The upright of a palletizing arm is a rectangular tube, 170 × 120 mm with 6 mm walls, that ends in a fork of two cheeks 91 mm apart. The fork's pivot lies 440 mm beyond the end of the tube. This part closes the open box between the cheeks as near the pivot as it can, since every slewing move twists the upright, with up to about 4 kN m, in alternating directions. A forearm turns in the fork and folds to within 43 degrees of the tube's axis, 38 degrees in an overrun; there its near edge runs about 113 mm from its own centreline. One is needed for each robot, 60 a year.

Twist is carried best by a closed section, so the tube's walls are continued into the fork and joined across it. A strip of 6 mm S355, laser cut 91 mm wide and rolled to a U, does this. Its legs are 170 mm apart outside and meet the tube's walls in line.

The U is 200 mm deep, so its crown stands 240 mm from the pivot. The end is a half circle of 85 mm radius because of the forearm. A square corner there would lie only 240 × sin 43° − 85 × cos 43° = 102 mm from the forearm's centreline and would be struck by its 113 mm edge.

In the closed box, 4 kN m gives a shear of 4,000,000 / (2 × 164 × 105.5 × 6) = 19 MPa. The welds to the cheeks matter more. They need full penetration and ground toes, as the load reverses with each carton.

The model, in CadQuery:

```python
"""Front throat. A U that closes the box between two cheeks; its legs end on the tube at x = 0."""

import cadquery as cq

SKIM = 0.5
ARM_DEPTH = 170
ARM_W = 120
FRONT_WALL, FRONT_CHEEK_T = 6, 15 - SKIM  # the front upright carries the slew's side force and twist
FRONT_THROAT = 200

FRONT_THROAT_W = ARM_W - 2 * FRONT_CHEEK_T
depth = FRONT_THROAT

front_half = cq.Workplane("XY").box(2 * depth, 2 * ARM_DEPTH, 2 * ARM_W).translate((-depth, 0, 0))

result = (
    cq.Workplane("XY")
    .slot2D(2 * depth, ARM_DEPTH)
    .extrude(FRONT_THROAT_W / 2, both=True)
    .cut(
        cq.Workplane("XY")
        .slot2D(2 * (depth - FRONT_WALL), ARM_DEPTH - 2 * FRONT_WALL)
        .extrude(ARM_W, both=True)
    )
    .intersect(front_half)
)
```
